- Job: rear foot of a folding book stand. It holds a leaning board through a wire prop, and its far lower edge stands on the desk.
- Datum: the hinge pin. The hinge leaf, 60 mm long, lies on the top face, 3 mm below the pin. Its three 3.3 mm countersunk holes, for 3 x 8 mm wood screws, are 14 mm from the pin, at mid-width and 22 mm either side.
- Prop: a 5 mm crossbar on 102 mm legs, swinging on the board 86 mm from the pin. It must hold the board at five angles, about evenly spaced from 82 to 42 degrees to the base.
- Load: 27 N from the bar, down and rearward.
- Folded, it lies between prop legs 115 mm apart and ends before the bar, 185 mm from the pin.
- Use opens it to 93 degrees. The board's face is 3 mm from the pin.
- Edge tape, 1 mm, covers the far end and long sides.
- Wiped with a damp cloth; 10,000 a year.

The bar needs a wall behind it at five places, so the base is a plain board with five cross grooves. I use wood-faced MDF, 15 mm thick and 157 x 73 mm before taping.

The first groove is centred 55 mm from the hinge end and the others follow every 21.5 mm, which gives the five openings. Each is 6 mm wide, for easy entry of the 5 mm bar, and 5.5 mm deep, so the bar sinks below the surface and 9.5 mm of board remains. They run out at both sides and are milled after taping, through board and tape in one pass.

A square hinge end would meet the board at 106 degrees, close to the 93 in use. Undercut 45 degrees, it opens to 140.

The hinge screws get 2.1 mm pilots, 7.3 mm deep. Varnish seals the grooves and the sawn end.

The model, in FreeCAD:

```python
"""Base. The origin is at mid-width on the top edge of the hinge end, 2 mm along from the hinge pin and 3 mm below it; X runs to the far end, Z up."""

import math

import FreeCAD as App
import Part
from FreeCAD import Vector

BAND_T = 1
BASE_W, BASE_T, BASE_R = 75, 15, 20
BASE_L, BASE_MITRE = 158, 45  # its hinge end is undercut, so that it opens far past its use and meets the board 25 from the pin
GROOVES, GROOVE_FIRST, GROOVE_PITCH, GROOVE_W, GROOVE_DEEP = 5, 55, 21.5, 6, 5.5
GROOVE_XS = [GROOVE_FIRST + i * GROOVE_PITCH for i in range(GROOVES)]
PILOT_D = 2.1
FACE_PILOT = 7.3
BASE_GAP = 2
LEAF_HOLES = [(14, y) for y in (-22, 0, 22)]
BASE_PILOTS = [(x - BASE_GAP, y) for x, y in LEAF_HOLES]


def outline(length, width, radius, inset=0):
    """A board's shape: square at x = 0, with two round corners at the far end."""
    x, y, r = length - inset, width / 2 - inset, radius - inset
    m = r * (1 - math.sqrt(0.5))
    edges = [
        Part.LineSegment(Vector(0, -y, 0), Vector(x - r, -y, 0)),
        Part.Arc(Vector(x - r, -y, 0), Vector(x - m, -y + m, 0), Vector(x, -y + r, 0)),
        Part.LineSegment(Vector(x, -y + r, 0), Vector(x, y - r, 0)),
        Part.Arc(Vector(x, y - r, 0), Vector(x - m, y - m, 0), Vector(x - r, y, 0)),
        Part.LineSegment(Vector(x - r, y, 0), Vector(0, y, 0)),
        Part.LineSegment(Vector(0, y, 0), Vector(0, -y, 0)),
    ]
    return Part.Face(Part.Wire([e.toShape() for e in edges]))


undercut = Part.Face(Part.makePolygon([
    Vector(0, -BASE_W / 2, 0),
    Vector(0, -BASE_W / 2, -BASE_T),
    Vector(BASE_T * math.tan(math.radians(BASE_MITRE)), -BASE_W / 2, -BASE_T),
    Vector(0, -BASE_W / 2, 0),
])).extrude(Vector(0, BASE_W, 0))

grooves = [
    Part.makeBox(GROOVE_W, BASE_W, GROOVE_DEEP, Vector(x - GROOVE_W / 2, -BASE_W / 2, -GROOVE_DEEP))
    for x in GROOVE_XS
]

pilots = [
    Part.makeCylinder(PILOT_D / 2, FACE_PILOT, Vector(x, y, -FACE_PILOT))
    for x, y in BASE_PILOTS
]

board = outline(BASE_L, BASE_W, BASE_R, BAND_T).extrude(Vector(0, 0, -BASE_T))
board = board.cut(undercut)
board = board.cut(grooves + pilots)

result = board
Part.show(result)
```
